A lifting tool weighing 1.4 kN with its load turns by hand under this upright shaft, which hangs from a chain link of 5 mm wire on an 8 mm shoulder screw, 16 mm long under its head. Heights count from the lower face of a thrust bearing of 20 mm bore. A castle nut M20 × 1.5, 22 mm high, bears up against that face and is locked by a 4 mm cross pin 19.5 mm below it. A ball bearing of 20 mm bore guides the shaft from 34 to 46 mm, and a cap with a 29 mm hole ends at 73 mm. Inside the cap, at 52 mm, a 5 mm pin must stand out from the shaft as a turning stop. Forty a year; a failure drops the load.

The bearings and nut set the diameter at 20 mm. The weakest section in tension is the fork at its screw's hole, about 175 mm² in both cheeks together, where 1.4 kN gives 8 MPa. The screw pushes up on the 4.95 mm of metal above its hole, which is loaded in shear on two planes in each cheek: 1400 / (4 × 4.95 × 5) = 14 MPa. I still choose 42CrMo4, because this single piece holds everything and must take jerks and years of small swings.

It is turned from bar, 120 mm long. Above the ball bearing it steps up to 28 mm: the shoulder seats the bearing's inner ring, and 0.5 mm a side remains in the cap's hole. The top is milled to 16 mm across flats, to suit the shoulder screw, with a 6 mm slot for the link. The slot's floor lies 1 mm above the cap. The screw's shoulder is relieved for 2 mm under its head, so one of the two 5 mm cheeks bears on only 3 mm of it, with 700 / (3 × 8) = 29 MPa.

Cross holes take the nut's pin and the stop pin, the latter blind and 11 mm deep. The shaft is zinc plated with its seats masked.

The model, in CadQuery:

```python
"""Swivel shaft. The thrust bearing's lower face, from which the brief's heights count, lies at z = 14."""

import cadquery as cq

TIGHT = 0.02  # a seat under its pin, key or bearing
JOURNAL = 0.01  # a bearing's turning ring on or in its seat, k5 or N6
SWIVEL_H = 62
SWIVEL_ROOF = 42
CELL_H = 14
THRUST_H = 14
CAP_H = 27
CAP_SEAT = SWIVEL_H - 2
SHAFT_D, SHAFT_HEAD, SHAFT_TIP, SHAFT_TOP, FORK_FLATS, FORK_SLOT, FORK_BOLT = 20, 28, -12, 108, 16, 6, 99
CASTLE_PIN = 4
CASTLE_PIN_Z = -5.5
YAW_PIN = 5
YAW_PIN_Z = CAP_SEAT + 6
BOLT_D = 8

THRUST_Z = SWIVEL_ROOF - CELL_H - THRUST_H

r, big, floor = (SHAFT_D + JOURNAL) / 2, SHAFT_HEAD / 2, CAP_SEAT + CAP_H + 1

shaft = (
    cq.Workplane("XZ")
    .polyline([
        (0, SHAFT_TIP), (r - 1.2, SHAFT_TIP), (r, SHAFT_TIP + 1.2),
        (r, THRUST_Z - 1.5), (8.9, THRUST_Z - 1.5), (8.9, THRUST_Z + 1.5), (r, THRUST_Z + 1.5),
        (r, CAP_SEAT), (big, CAP_SEAT), (big, SHAFT_TOP - 2), (big - 2, SHAFT_TOP), (0, SHAFT_TOP),
    ])
    .close()
    .revolve(360, (0, 0, 0), (0, 1, 0))
)

fork = (
    cq.Workplane("XY", origin=(0, 0, floor))
    .rect(FORK_SLOT, 2 * SHAFT_HEAD)
    .pushPoints([(FORK_FLATS / 2 + 5, 0), (-FORK_FLATS / 2 - 5, 0)])
    .rect(10, 2 * SHAFT_HEAD)
    .extrude(SHAFT_TOP)
)
fork_bolt = cq.Workplane("YZ", origin=(0, 0, FORK_BOLT)).circle((BOLT_D + 0.1) / 2).extrude(big, both=True)
yaw_pin = cq.Workplane("XZ", origin=(0, big, YAW_PIN_Z)).circle((YAW_PIN - TIGHT) / 2).extrude(11)
castle_pin = cq.Workplane("YZ", origin=(0, 0, CASTLE_PIN_Z)).circle(CASTLE_PIN / 2).extrude(big, both=True)

result = shaft.cut(fork).cut(fork_bolt).cut(yaw_pin).cut(castle_pin)
```
